- Anchors a crawler's 8 mm tether in its connector, against a pull of 2000 N.
- Datum: its seat in the connector shell; z points into the shell.
- Shell, stainless: M20 × 1.5 from z 0 to 11, then an 18.5 mm bore to z 18. Outside the seat is a recess, 28 mm across and 4 deep.
- A cone spreads the tether's aramid. It is 16 mm long and tapers from 12.55 mm at its inner end to 8.15.
- An O-ring 8 × 2.5 lies round the tether, outside the seat.
- Behind it come a hose of 11 × 16 mm and, over that, a bend relief spring, 18.5 mm inside.
- Sewage. 150 a year.

The pull should tighten the anchor, so the bore tapers from 12.6 to 8.2 mm toward the tether, about 8 degrees a side. The cone draws itself in and grips the aramid, which is bedded in epoxy.

Brass doesn't gall in the stainless thread, and nickel protects it. Five millimetres of thread carry 2000 / (π × 18.4 × 2.5) = 14 MPa in shear.

A 27.5 mm flange seats in the shell's recess. Four 4 mm slots in its rim take a tubular peg spanner, which passes over the spring. Outside the flange a spigot of 18.4 mm holds the spring, and its 16 mm bore takes the hose. The O-ring's room is 12 mm across, which squeezes the 2.5 mm cord by a fifth onto the tether. All of it is turned, apart from the slots.

CAD program (build123d, mm):

```python
"""Gland nut. Along z from its shoulder. Two turns of the spring sit on the spigot and the sleeve inside it, both in epoxy. A tubular peg spanner passes over the spring."""

import math
from build123d import *

NUT_END = 17
ANCHOR_D = (8.2, 12.6)
ANCHOR_LONG = 16
RELIEF_D = 20.5
RELIEF_WIRE = 2
X, Y, Z = Vector(1, 0, 0), Vector(0, 1, 0), Vector(0, 0, 1)
CUT = Mode.SUBTRACT


def cos(degrees):
    return math.cos(math.radians(degrees))


def sin(degrees):
    return math.sin(math.radians(degrees))


def outline(*corners):
    """A polygon; a third number rounds that corner."""
    with BuildSketch(mode=Mode.PRIVATE) as sketch:
        points = [c[:2] for c in corners]
        turn = sum(a[0] * b[1] - a[1] * b[0] for a, b in zip(points, points[1:] + points[:1]))
        Polygon(*(points if turn > 0 else points[::-1]), align=None)
        for corner in corners:
            if len(corner) > 2:
                fillet(sketch.vertices().sort_by_distance((*corner[:2], 0))[0], corner[2])
    return sketch.sketch


def hull(circles, grow=0):
    """The taut outline round circles (u, v, r), given anticlockwise."""
    rims = []
    for (u0, v0, r0), (u1, v1, r1) in zip(circles, circles[1:] + circles[:1]):
        rims.append(math.degrees(math.atan2(v1 - v0, u1 - u0) - math.acos((r0 - r1) / math.hypot(u1 - u0, v1 - v0))))
    on = lambda c, a: (c[0] + (c[2] + grow) * cos(a), c[1] + (c[2] + grow) * sin(a))
    with BuildSketch(mode=Mode.PRIVATE) as sketch:
        with BuildLine():
            for k, circle in enumerate(circles):
                ThreePointArc(on(circle, rims[k - 1]), on(circle, rims[k - 1] + (rims[k] - rims[k - 1]) % 360 / 2), on(circle, rims[k]))
                Line(on(circle, rims[k]), on(circles[(k + 1) % len(circles)], rims[k]))
        make_face()
    return sketch.sketch


def prism(sketch, axis, start, end, mode=Mode.ADD):
    """Extrudes a sketch along an axis. Its coordinates are (y, z), (x, z) or (x, y)."""
    plane = {"x": Plane.YZ.offset(start), "y": Plane.XZ.offset(-start), "z": Plane.XY.offset(start)}[axis]
    extrude(sketch.moved(plane.location), abs(end - start), dir={"x": X, "y": Y, "z": Z}[axis] * math.copysign(1, end - start), mode=mode)


def turned(*corners, mode=Mode.ADD):
    """Revolves a profile of (diameter, z) about z."""
    revolve(outline(*[(c[0] / 2, *c[1:]) for c in corners]).moved(Plane.XZ.location), Axis.Z, mode=mode)


seat, (narrow, wide) = RELIEF_D - RELIEF_WIRE - 0.1, ANCHOR_D
with BuildPart() as nut:
    turned((narrow, -3), (12, -3), (12, -7.5), (13, -8), (16, -8), (16, -16), (seat - 1, -16), (seat, -15), (seat, -3), (27.5, -3), (27.5, 0), (17.6, 0), (17.6, 3), (20, 3), (20, 8), (17.6, 9.2),
           (17.6, NUT_END - 0.5), (16.6, NUT_END), (wide, NUT_END), (narrow, NUT_END - ANCHOR_LONG))
    for angle in range(0, 360, 90):
        prism(hull([(r * cos(angle), r * sin(angle), 2) for r in (13.5, 16)]), "z", -3, 0, CUT)

result = nut.part
```
